- Needed: 24 a year, two for each robot.
- Holds a right-angle gear motor of 0.64 kg under a base plate. The wheel has its own bearings, so the part carries no wheel load.
- Datum: the robot's centre plane, the plate's underside and the wheel axis, which runs 25 mm below the plate.
- Gearbox: flat face 45 mm out from the centre plane, shaft pointing outward. Round boss 22 mm across and 2.5 mm high; four M3 threads on a 28 mm circle, at 45 degrees to the vertical.
- Plate: M5 threads 69 mm out, 23 mm to each side of the wheel axis.
- A coupling of 32 mm diameter turns on the axis from 53 to 93 mm out. It takes 2 mm of offset and 3 degrees.
- A bearing pad starts 94 mm out.
- Load: 4.3 N m of reaction about the wheel axis, either way.

The motor needs a face square to its shaft and a foot against the plate, so an L bent from one piece does it. It is laser-cut from 3.04 mm S235, bent and powder-coated.

The reaction acts in the plane of the upright leg, where sheet is stiff. At the foot it becomes 4.3 N m / 46 mm = 93 N on each M5 screw. The leg is 62 mm wide and ends 19 mm below the shaft, which leaves 7 mm of steel under the lower screw holes.

A 22.2 mm hole centres the gearbox on its boss; the sheet is thicker than the boss is high, so the boss doesn't stand out towards the coupling. The foot reaches 85 mm out and stops short of the bearing pad. It passes 6 mm above the coupling. Plain clearance holes are accurate enough, because the coupling absorbs what they leave.

The model, in OpenSCAD:

```openscad
// Motor bracket.

$fn = 96;

PLATE_T = 3.04;
CLEAR_3 = 3.4;  // ISO 273 medium
CLEAR_5 = 5.5;
SIDES = [1, -1];  // the two sides of the wheel axis, along y
BASE_Z = 100;
WHEEL_D = 150;
AXLE_Z = WHEEL_D / 2;
MOTOR_X = 45;
MOTOR_BOSS = 22;
MOTOR_PCD = 28;
MOUNT_W = 62;
MOUNT_FOOT = 40;
MOUNT_BELOW = 19;
MOUNT_SCREW = [69, 23];

eps = 0.01;

function arc(centre, r, from, to, steps = $fn / 4) =
    [for (i = [0:steps])
        let (a = from + (to - from) * i / steps)
        centre + r * [cos(a), sin(a)]];

module bore(d, z0, z1) {
    translate([0, 0, z0 - eps])
        cylinder(d = d, h = z1 - z0 + 2 * eps);
}

// The section of a bent sheet: the foot along x, the leg down from its end.
module folded(x, foot, bottom, thickness, radius) {
    centre = [x + radius + thickness, -radius - thickness];
    polygon(concat(
        [[x + foot, 0]],
        arc(centre, radius + thickness, 90, 180),
        [[x, bottom], [x + thickness, bottom]],
        arc(centre, radius, 180, 90),
        [[x + foot, -thickness]]
    ));
}

module mount_face() {
    translate([MOTOR_X, 0, AXLE_Z - BASE_Z])
        rotate([0, -90, 0])
            children();
}

module bracket() {
    difference() {
        rotate([90, 0, 0])
            linear_extrude(height = MOUNT_W, center = true)
                folded(MOTOR_X, MOUNT_FOOT, AXLE_Z - MOUNT_BELOW - BASE_Z, PLATE_T, PLATE_T);

        for (s = SIDES)
            translate([MOUNT_SCREW[0], s * MOUNT_SCREW[1], 0])
                bore(CLEAR_5, -PLATE_T, 0);

        mount_face() {
            bore(MOTOR_BOSS + 0.2, -PLATE_T, 0);
            for (k = [0:3])
                rotate([0, 0, 45 + 90 * k])
                    translate([MOTOR_PCD / 2, 0, 0])
                        bore(CLEAR_3, -PLATE_T, 0);
        }
    }
}

bracket();
```
